A robot column must turn 187° each way before it is stopped, so a loose stop has to travel 14° each way between column and base. Design that stop. Heights are from the base's foot, radii from the swing axis.

- It slides in a greased groove between radii 236 and 276, which runs 24° each way from the middle, with its floor at 234. The pocket's floor is at 250, its rear wall at radius 334.
- A cover lies above at 322. A gauge pin, 6.5 mm thick, hangs from it at radius 254 down to 304.
- The column is round there, with a radius of 215. Its dog has parallel flanks 44 mm apart, ends at radius 280 and spans heights 260 to 300. It pushes from either side, with its centreline 7° behind the stop's.
- Two bought buffers, 40 mm across and 20 high, have M8 studs 12 mm long. Centred at radius 305 and height 277, they meet walls about 33 mm from the stop's centreline.

The peak torque is 9,000 N m. We need 200 a year.

At the buffers, the torque becomes 9,000 / 0.305 = 29.5 kN, so I mill the stop from 42CrMo4 flat bar, from two sides, and blacken it.

It has three layers. The shoe is an arc that fills the groove 7° each way, with 0.4 mm of play across it; being concentric with the swing, it slides without a dead centre. The blade above is 26 mm thick, which with a 20 mm buffer each side reaches the walls. Its nose tapers at 7° a side, so the dog lies flat on it instead of striking an edge.

The blade's top is at 299 and passes 5 mm under the gauge pin. A narrower runner, 18 mm wide, starts at radius 266, behind the pin, and rises to 0.4 mm under the cover, which keeps the shoe from climbing out.

One M8 thread runs right through the blade. The two studs take 24 of its 26 mm.

CAD program (build123d, mm):

```python
"""Trailing stop."""

import math
from typing import NamedTuple
from build123d import *

class Holes(NamedTuple):
    """Like holes, drilled into the plane "on" against its normal. d is the thread's size if they are tapped."""

    on: Plane
    at: list
    d: float
    depth: float
    tapped: float = 0
    reamed: bool = False
    pitch: float = 0


def polar(radius, degrees, about=(0, 0)):
    return about[0] + radius * math.cos(math.radians(degrees)), about[1] + radius * math.sin(math.radians(degrees))


def beside_ray(degrees, gap, x):
    """y at x of the line that runs a gap to the left of a ray from the origin."""
    return x * math.tan(math.radians(degrees)) + gap / math.cos(math.radians(degrees))


def mirrored(points):
    """The same points, on the plane that looks the other way."""
    return [(x, -y) for x, y in points]


def both(size):
    return -size, size


def facing(way, origin, x_dir=None):
    """The plane through origin that looks along a named axis."""
    normal = Vector(*((axis == way[1]) * (1 if way[0] == "+" else -1) for axis in "XYZ"))
    return Plane(origin, x_dir or ((0, 1, 0) if way[1] == "X" else (1, 0, 0)), normal)


MIDDLE = [(0, 0)]
PITCH = {3: 0.5, 4: 0.7, 5: 0.8, 6: 1, 8: 1.25, 10: 1.5, 12: 1.75, 16: 2, 20: 2.5, 24: 3}
RING_Z = 258
TOWER_TOP = 322
TOWER_FLOOR = 250
CARTRIDGE_AT = (254, 0)
A1_DOG = (280, 44, RING_Z + 2, RING_Z + 42)  # radius, width, underside, top
STOP_GROOVE = (236, 276, TOWER_FLOOR - 16)  # radii of its flanks, z of its floor
STOP_SHOE, STOP_PLAY = 7, 0.4  # degrees that it fills of the groove, each way; play there, and under the cover
STOP_BLADE = (228, 326, 26, TOWER_FLOOR + 4, A1_DOG[3] - 1)  # x of nose and heel, thickness, underside, top
STOP_LEAD = 7  # degrees that the stop runs ahead of the dog
STOP_BUFFER_AT = (305, 277)  # x and z
STOP_BUFFERS = [facing(way, (STOP_BUFFER_AT[0], y, STOP_BUFFER_AT[1])) for way, y in zip(("-Y", "+Y"), both(STOP_BLADE[2] / 2))]


def outline(corners, radius=0):
    """A face inside corners (x, y), or (x, y, radius) where a corner has a radius of its own."""
    with BuildSketch() as sketch:
        with BuildLine():
            Polyline([c[:2] for c in corners], close=True)
        make_face()
        for corner in corners:
            if r := corner[2] if len(corner) > 2 else radius:
                fillet(sketch.vertices().sort_by_distance((*corner[:2], 0))[0], r)
    return sketch.sketch.face()


def oblong(x0, x1, y0, y1, radius=0):
    return outline([(x0, y0), (x1, y0), (x1, y1), (x0, y1)], radius)


def arc_strip(inner, outer, degrees, radius):
    """Part of a ring, so many degrees each way from +x, with round corners."""
    with BuildSketch() as strip:
        Circle(outer)
        Circle(inner, mode=Mode.SUBTRACT)
        add(outline([(0, 0), *(polar(2 * outer, 180 + a) for a in both(degrees))]), mode=Mode.INTERSECT)
        fillet(strip.vertices(), radius)
    return Rot(0, 0, 180) * strip.sketch.face()


def prism(face, z0, z1, on=Plane.XY, mode=Mode.ADD):
    extrude(on.offset(z0) * face, z1 - z0, on.z_dir, mode=mode)


def turned(profile, on=Plane.XY, mode=Mode.ADD):
    """Revolves corners (diameter, z), or (diameter, z, radius), about the plane's normal."""
    face = Plane.XZ * outline([(d / 2, *rest) for d, *rest in profile])
    revolve(on * face, Axis(on.origin, on.z_dir), mode=mode)


def core_size(holes):
    return round(holes.d - (holes.pitch or PITCH[holes.d]) + 0.001, 1) if holes.tapped else holes.d


def drill(*groups):
    for holes in groups:
        core = core_size(holes)
        thread = [(holes.d, -holes.tapped), (core, -holes.tapped)] if 0 < holes.tapped < holes.depth else []
        wall = core if thread else holes.d
        with BuildPart() as hole:
            turned([(0, 0), (holes.d, 0), *thread, (wall, -holes.depth), (0, -holes.depth - 0.3 * core)])
        add([holes.on * (Pos(x, y) * hole.part.solid()) for x, y in holes.at], mode=Mode.SUBTRACT)


def trailing_stop_layers():
    """Shoe, blade and runner, each a plan with its two heights. The blade's nose is a wedge that lies flat on the dog; it passes under the gauge pin of the zeroing cartridge, and the runner under the cover."""
    (nose, heel, thick, under, top), (inner, outer, floor) = STOP_BLADE, STOP_GROOVE
    tip = beside_ray(STOP_LEAD, -A1_DOG[1] / 2, nose)
    half = [(nose, tip), (nose + (thick / 2 - tip) / math.tan(math.radians(STOP_LEAD)), thick / 2), (heel, thick / 2)]
    return [(arc_strip(inner + STOP_PLAY / 2, outer - STOP_PLAY / 2, STOP_SHOE, 4), floor, under), (outline(mirrored(half) + half[::-1], 3), under, top),
            (oblong(CARTRIDGE_AT[0] + 12, heel - 3, *both(thick / 2 - 4), 4), top, TOWER_TOP - STOP_PLAY)]


def trailing_stop_holes():
    return [Holes(STOP_BUFFERS[0], MIDDLE, 8, STOP_BLADE[2] + 5, STOP_BLADE[2] + 2.5)]


with BuildPart() as stop:
    for layer in trailing_stop_layers():
        prism(*layer)
    drill(*trailing_stop_holes())

result = stop.part
```
